Our rover's metal wheels, 300 mm wide, need cross bars that bite into sand and tie the tread together: 24 to a wheel, 384 a year.

Take the axle and the wheel's middle plane as datum. The bar's tip runs at a radius of 250 mm in the middle. On each side of the bar lies a 1 mm tread plate, sloping away by 7.5°. Across the wheel the plates are crowned to a radius of 900 mm, and their underside is at 232 mm in the middle. They end 2.3 mm from the bar's centre plane and have a row of six 3.3 mm rivet holes each, 55 mm apart and 4.7 mm from that edge.

At each end stands a 2 mm rim ring, from 146 to 148 mm out, with an open notch 3.25 mm wide whose floor is at a radius of 229 mm. The wheel's side sheet, from 148 to 150 mm out, lies against the ring and shuts the notch on that side.

One bar may carry 610 N from a rock in its middle, or 600 N across its tip on a stone 10 mm wide. Abrasive sand, rain.

The bar needs a blade to bite and a foot to join two plates, which is a tee. An extruded 6061-T6 tee gives both in one piece; folded sheet would have a weak bend at the blade's root. It is rolled to the tread's crown, then the ends are milled and the holes drilled.

The blade is 3 mm thick and stands 16 mm above its foot. The foot is 1.6 mm thick and 23 mm wide, slopes by 7.5° to each side and lies under both plates, with twelve 3.3 mm rivet holes.

A stone's push spreads to about 42 mm at the root: 6 × 600 × 16.2 / (42 × 3²) = 154 MPa. With 610 N in the middle, the tee alone as a straight beam sees about 190 MPa. Both are below the yield of 240 MPa, and the riveted plates help.

At each end the blade runs on as a 2 mm tenon into the rim's notch, with 0.1 mm over its floor, so the load goes straight into the ring. The underside is painted black.

CAD program (build123d, mm):

```python
"""Grouser. An extruded tee, rolled to the crown; a tenon at each end keys into the rim ring. Its underside is black like the tread."""

import math
from collections import namedtuple
from build123d import *

def sin(angle):
    return math.sin(math.radians(angle))


def cos(angle):
    return math.cos(math.radians(angle))


def tan(angle):
    return math.tan(math.radians(angle))


WHEEL_R = 250
WHEEL_HALF = 150
BAYS = 24
BAY = 360 / BAYS
WHEEL_T = 2  # the rim ring, and the side sheet outside it
TREAD_CROWN = 232
TREAD_ROLL = 900
TREAD_HALF = WHEEL_HALF - 2 * WHEEL_T
TREAD_GAP = 2.3
TREAD_MARGIN = 4.7
RIVET_HOLE = 3.3
TREAD_RIVETS, TREAD_RIVET_STEP = 6, 55
BLADE_T = 3
FOOT_T, FOOT_HALF = 1.6, 11.5  # the grouser's foot under the tread
RING_NOTCH = 229
CHORD_R = 190
Drilled = namedtuple("Drilled", "at d depth kind blind", defaults=("plain", False))  # at: z points out of the metal; kind: plain, tap, ream or seat


def plain(places, d, depth):
    return [Drilled(at, d, depth) for at in places]


def outline(corners):
    """A face through corners; a third number on a corner is its radius."""
    points, ends, arcs = [Vector(*c[:2]) for c in corners], [], []
    for k, corner in enumerate(corners):
        back, on = ((points[n % len(points)] - points[k]).normalized() for n in (k - 1, k + 1))
        radius, half = corner[2] if len(corner) > 2 else 0, back.get_angle(on) / 2
        ends.append([points[k] + way * (radius and radius / tan(half)) for way in (back, on)])
        if radius:
            arcs.append(Edge.make_three_point_arc(ends[k][0], points[k] + (back + on).normalized() * (radius / sin(half) - radius), ends[k][1]))
    face = Face(Wire([Edge.make_line(ends[k - 1][1], ends[k][0]) for k in range(len(points))] + arcs))
    return face if face.normal_at().Z > 0 else -face


def tread_under(x):
    return TREAD_CROWN - TREAD_ROLL + math.sqrt(TREAD_ROLL**2 - x**2)


def tread_half_width(x):
    return tread_under(x) * tan(BAY / 2) - TREAD_GAP


def tread_rivets(*sides):
    """On the underside of a tread plate: a row along the edge on each of those sides."""
    spots = [((k - (TREAD_RIVETS - 1) / 2) * TREAD_RIVET_STEP, side) for side in sides for k in range(TREAD_RIVETS)]
    return [Pos(x, side * (tread_half_width(x) - TREAD_MARGIN), tread_under(x)) * Rot(0, math.degrees(math.asin(x / TREAD_ROLL)), 0) for x, side in spots]


GROUSER_ROOT, GROUSER_ROLL, GROUSER_ARC = TREAD_CROWN / cos(BAY / 2), TREAD_ROLL * cos(BAY / 2), 10  # where two tread plates would meet, and half the rolled arc
TENON_END, TENON_ROOT, TENON_Z = WHEEL_HALF - WHEEL_T - 0.2, TREAD_HALF - 0.2, RING_NOTCH + 0.1


def grouser_section():
    """A tee, as y and z: the blade, and a foot that slopes under the tread plate on each side."""
    roof, foot = lambda y: GROUSER_ROOT - y * tan(BAY / 2), FOOT_T / cos(BAY / 2)
    half = [(BLADE_T / 2, WHEEL_R, 1), (BLADE_T / 2, roof(BLADE_T / 2), 0.5), (FOOT_HALF, roof(FOOT_HALF), 0.5), (FOOT_HALF, roof(FOOT_HALF) - foot, 0.5)]
    return outline([*half, (0, roof(0) - foot), *[(-y, z, radius) for y, z, radius in reversed(half)]])


def grouser_holes():
    return plain([Rot(side * -BAY / 2, 0, 0) * at for side in (1, -1) for at in tread_rivets(-side)], RIVET_HOLE, FOOT_T)


roll = Axis((0, 0, GROUSER_ROOT - GROUSER_ROLL), (0, 1, 0))
end = [(TENON_ROOT, CHORD_R), (TENON_ROOT, TENON_Z), (TENON_END, TENON_Z), (TENON_END, WHEEL_R + 1)]
with BuildPart() as grouser:
    revolve((Plane.YZ * grouser_section()).rotate(roll, -GROUSER_ARC), roll, 2 * GROUSER_ARC)
    extrude(Plane.XZ * outline([*end, *[(-x, z) for x, z in reversed(end)]]), 2 * FOOT_HALF, both=True, mode=Mode.INTERSECT)
    with Locations(*[hole.at for hole in grouser_holes()]):
        Cylinder(RIVET_HOLE / 2, 3 * FOOT_T, mode=Mode.SUBTRACT)

result = grouser.part
```
